Rear half of the lid over a survey drone's electronics; it also carries two aerials. x runs aft from the nose, z up from the belly.

- Pod opening: lower edge z 114, rear edge x 292, corner radius 13, with a ledge 5 mm wide, 1 mm under the surface.
- Pod surface at x 210 / 304: half width 72 / 71, widest at z 90 / 103, top z 195 / 217, superellipse exponent above 2.7 / 3.1.
- Front half: glued at x 206, with two 3 × 2.5 mm pegs at y ±52.5, z 168.
- Latch bolt: 5 × 39, on the centreline, 8 mm under the skin. Its nose rests 2 mm short of the rear edge and withdraws 5.5 mm. A 2.5 mm cross pin, 6 mm from its heel, is the knob. A 4.8 × 15 mm spring sits behind.
- Aerial sockets: 6.35 mm thread at x 268, y ±40, z 187, leaning 5.5° outward; aerial feet 16 mm.

Wet grass. 100 a year.

The lid must continue the pod's surface, guide a bolt and seat two leaning aerials in one light piece. Sintered PA12 does all three, printed standing on the frame at its glued edge.

The skin is 0.8 mm, with a 0.4 mm gap round the opening. At x 206 a 0.8 mm arch, 7 mm deep, gives the glue a face. One peg has a round hole and the other a slot, since the two halves shrink unlike.

Each aerial stands in a 21 mm well, whose 3 mm floor is square to the socket although the skin slopes. A 1.2 mm rib ties the wells together, and a 2.5 mm hole drains each.

The bolt runs in a 5.4 mm bore with 1 mm walls. The knob's slot is 8.1 mm long, so its ends stop the 2.5 mm pin after the 5.5 mm travel. This is the weak spot: the lid is estimated to yield at little over 20 N on the knob against its stop, still to be tested.

CAD program (build123d, mm):

```python
"""Hatch rear."""

import math
from bisect import bisect
from functools import cache
from build123d import *

POD_WALL = 0.8
FIT = 0.2  # play of printed bores and pockets
PEG_D, PEG_L = 3, 2.5  # locating pegs at the glued seams
PEG_FLOAT = 0.5  # one peg places the seam; the other lies in a slot that points at it, with this much more room each way
POD = [
    (0, 14, 54, 82, 68, 2, 2),
    (8, 24, 44, 93, 68, 2, 2),
    (25, 39, 30, 112, 69, 2.1, 2.1),
    (50, 53, 17, 134, 71, 2.3, 2.2),
    (75, 62, 9, 151, 73, 2.5, 2.4),
    (100, 67.5, 4.5, 163, 75, 2.7, 2.5),
    (155, 71, 1.5, 180, 82, 2.7, 2.9),
    (210, 72, 1.5, 195, 90, 2.7, 3.2),
    (304, 71, 3, 217, 103, 3.1, 3.6),
    (355, 70, 6, 227, 106, 3.4, 3.8),
    (404, 67, 10, 231, 106, 3.5, 3.8),
    (455, 57, 17, 224, 104, 3.5, 3.8),
    (504, 40, 26, 213, 102, 3.5, 3.6),
    (540, 23, 35, 206, 102, 3.2, 3.2),
    (563, 10, 44, 202, 102, 3, 3),
]
BOOM_SOCKET = [
    (525, 22, 34, 108, 54, 2, 2),
    (560, 18, 36.5, 92, 54, 2, 2),
    (576, 15.5, 38.5, 79, 54, 2, 2),
    (590, 14, 40, 70, 54, 2, 2),
    (602, 13, 41, 67, 54, 2, 2),
    (615, 12, 42, 66, 54, 2, 2),
]
SEAMS = (100, 210, 304, 404, 504, BOOM_SOCKET[-1][0])
FRAME_T, FRAME_W = 0.8, 7  # ring frame at each seam
HATCH = [(130, 114), (292, 114), (292, 260), (80, 260)]  # side view
HATCH_R, HATCH_SEAM = 13, 206
COVER_GAP = 0.4
LEDGE_W = 5
BOLT_D, BOLT_L, BOLT_DEPTH, BOLT_TIP, BOLT_TRAVEL = 5, 39, 8, -2, 5.5
KNOB_D = 2.5
KNOB_L = 20
KNOB_AT = -35
SPRING_FITTED = 15
SPRING_SEAT = BOLT_TIP - BOLT_L - SPRING_FITTED
ANTENNA_AT = (268, 40, 187)
ANTENNA_SPLAY = 5.5
WELL_D = 21
WELL_FLOOR = 3
SMA_HOLE = 6.5
WEEP_D = 2.5  # drains each well at its outer, lowest edge, beside the electronics
WING_FLOAT = 0.9  # default play of an oblong hole each way; the peg's slot has its own


def block(x, y, z):
    """A box from its three ranges."""
    x, y, z = sorted(x), sorted(y), sorted(z)
    return Solid.make_box(x[1] - x[0], y[1] - y[0], z[1] - z[0], Plane((x[0], y[0], z[0])))


def about(centre, size):
    return centre - size / 2, centre + size / 2


def rod(d, start, way, length):
    return Solid.make_cylinder(d / 2, length, Plane(start, z_dir=way))


def oblong(d, mouth, way, depth, room=WING_FLOAT, along=(1, 0, 0)):
    """A hole that is drawn out to both sides, for what must float that way."""
    with BuildSketch() as outline:
        SlotCenterToCenter(2 * room, d)
    return Solid.extrude(Plane(mouth, x_dir=along, z_dir=way) * outline.face(), Vector(way) * depth)


X, Y, Z = Vector(1, 0, 0), Vector(0, 1, 0), Vector(0, 0, 1)
ALL = (-1500, 1500)


def blend(rows, at):
    """The row at a station, on curves that pass through the given rows and never overshoot them."""
    rates = [[(v - u) / (b[0] - a[0]) for u, v in zip(a, b)] for a, b in zip(rows, rows[1:])]
    slopes = [rates[0], *([2 * p * q / (p + q) if p * q > 0 else 0 for p, q in zip(a, b)] for a, b in zip(rates, rates[1:])), rates[-1]]
    k = min(max(bisect([r[0] for r in rows], at) - 1, 0), len(rows) - 2)
    h = rows[k + 1][0] - rows[k][0]
    t = (at - rows[k][0]) / h
    return [(1 + 2 * t) * (1 - t) ** 2 * a + t * (1 - t) ** 2 * h * p + t * t * (3 - 2 * t) * b + t * t * (t - 1) * h * q for a, b, p, q in zip(rows[k], rows[k + 1], slopes[k], slopes[k + 1])]


def stations(first, last, count, crowd=1):
    return [first + (last - first) * (k / count) ** crowd for k in range(count + 1)]


def hull_point(rows, x, angle, depth=0):
    """The point of a hull's section at an angle from +y, a depth under its surface."""
    c, s = math.cos(math.radians(angle)), math.sin(math.radians(angle))

    def surface(at):
        _, half, bottom, top, mid, above, below = blend(rows, at)
        high, n = (top - mid, above) if s > 0 else (mid - bottom, below)
        r = (abs(c) ** n + abs(s) ** n) ** (-1 / n)
        normal = Vector(0, math.copysign(abs(c) ** (n - 1), c) / half, math.copysign(abs(s) ** (n - 1), s) / high)
        return Vector(at, half * r * c, mid + high * r * s), normal.normalized()

    point, normal = surface(x)
    slope = (surface(x + 0.5)[0] - surface(x - 0.5)[0]).dot(normal)
    return point - normal * depth * math.hypot(1, slope)


def hull_section(rows, x, depth=0):
    points = [hull_point(rows, x, -90 + 360 * k / 28, depth) for k in range(28)]
    return Wire([Edge.make_spline(points, periodic=True, parameters=list(range(29)))])


def hull(rows, places, depth=0):
    return Solid.make_loft([hull_section(rows, x, depth) for x in places])


@cache
def pod_body(depth=0):
    return hull(POD, stations(SEAMS[0] - 4, POD[-1][0] - max(depth, 0), 20), depth)


def side_prism(corners, radius, grow, across):
    """A side view with rounded corners, grown all round and drawn across the pod."""
    with BuildSketch() as outline:
        Polygon(*corners, align=None)
        fillet(outline.vertices(), radius)
        if grow:
            offset(amount=grow)
    return Solid.extrude(Plane.XZ.offset(-across[0]) * outline.face(), Y * (across[1] - across[0]))


def hatch_prism(grow):
    return side_prism(HATCH, HATCH_R, grow, (-100, 100))


def latch_plane(near, edge, across):
    """On a cover's rear edge: x the way the bolt shoots, z out of the pod."""
    way = (edge - near).normalized()
    return Plane(edge, x_dir=way, z_dir=way.cross(across))


HATCH_LATCH = latch_plane(*(hull_point(POD, HATCH[1][0] + x, 90) for x in (SPRING_SEAT, 0)), Y)
ANTENNAS = [Pos(ANTENNA_AT[0], side * ANTENNA_AT[1], ANTENNA_AT[2]) * Rot(-side * ANTENNA_SPLAY, 0, 0) for side in (-1, 1)]


def latch_housing(plane):
    ends = (SPRING_SEAT - 1.5, -LEDGE_W - 1.5)
    return plane * block(ends, about(0, KNOB_D + 2.7), (-BOLT_DEPTH, 8)).fuse(rod(BOLT_D + 2.4, (ends[0], 0, -BOLT_DEPTH), X, ends[1] - ends[0]))


def latch_ways(plane):
    """The bolt's bore, the slot whose ends stop the knob, and the shallow groove behind it."""
    with BuildPart() as ways:
        with BuildSketch(Plane.XY.offset(-BOLT_DEPTH)):
            with Locations((KNOB_AT - BOLT_TRAVEL / 2, 0)):
                RectangleRounded(BOLT_TRAVEL + KNOB_D + 0.1, KNOB_D + 0.5, 1)
        extrude(amount=KNOB_L)
        add(block((KNOB_AT - 1, -13), about(0, KNOB_D + 1), (-1.6, 8)))
        add(rod(BOLT_D + 0.4, (SPRING_SEAT, 0, -BOLT_DEPTH), X, -SPRING_SEAT - LEDGE_W - 1))
    return plane * ways.part


def peg_slot(place, way, along=X):
    return oblong(PEG_D + FIT, place, way, PEG_L + 0.5, PEG_FLOAT, along)


def peg_holes(places, way):
    """A round hole for the first peg, and slots that point at it for the others, so that two pieces may shrink unlike."""
    first, *others = map(Vector, places)
    return [rod(PEG_D + FIT, first, way, PEG_L + 0.5), *(peg_slot(p, way, first - p) for p in others)]


def cover(outline, solid):
    """A piece of the pod's skin with its bosses."""
    with BuildPart() as shell:
        add(pod_body())
        add(outline(-COVER_GAP), mode=Mode.INTERSECT)
        add(pod_body(POD_WALL).cut(*solid), mode=Mode.SUBTRACT)
    return shell.part


HATCH_PEGS = [hull_point(POD, HATCH_SEAM, angle, 3.8) for angle in (45, 135)]


def hatch_arch():
    """The frame at which the hatch's halves are glued."""
    opening = Solid.extrude(Face(hull_section(POD, HATCH_SEAM, FRAME_W)).moved(Pos(-3, 0, 0)), X * 6)
    return block(about(HATCH_SEAM, 2 * FRAME_T), ALL, (HATCH[0][1] + LEDGE_W + 3, 300)).cut(opening)


wells = [place * rod(WELL_D + 2, (0, 0, -WELL_FLOOR), Z, 40) for place in ANTENNAS]
tie = block(about(ANTENNA_AT[0], 1.2), about(0, 2 * ANTENNA_AT[1]), (ANTENNA_AT[2] + 2, 230))  # a rib from well to well
with BuildPart() as hatch:
    add(cover(hatch_prism, [hatch_arch(), latch_housing(HATCH_LATCH), tie] + wells))
    add(block((0, HATCH_SEAM), ALL, ALL), mode=Mode.SUBTRACT)
    add([latch_ways(HATCH_LATCH)] + peg_holes(HATCH_PEGS, X), mode=Mode.SUBTRACT)
    add([place * rod(WELL_D, (0, 0, 0), Z, 40) for place in ANTENNAS], mode=Mode.SUBTRACT)
    add([place * rod(SMA_HOLE, (0, 0, 1), -Z, 5) for place in ANTENNAS], mode=Mode.SUBTRACT)
    add([place * rod(WEEP_D, (0, side * (WELL_D / 2 - WEEP_D / 2 - 0.3), 1), -Z, 5) for side, place in zip((-1, 1), ANTENNAS)], mode=Mode.SUBTRACT)

result = hatch.part
```
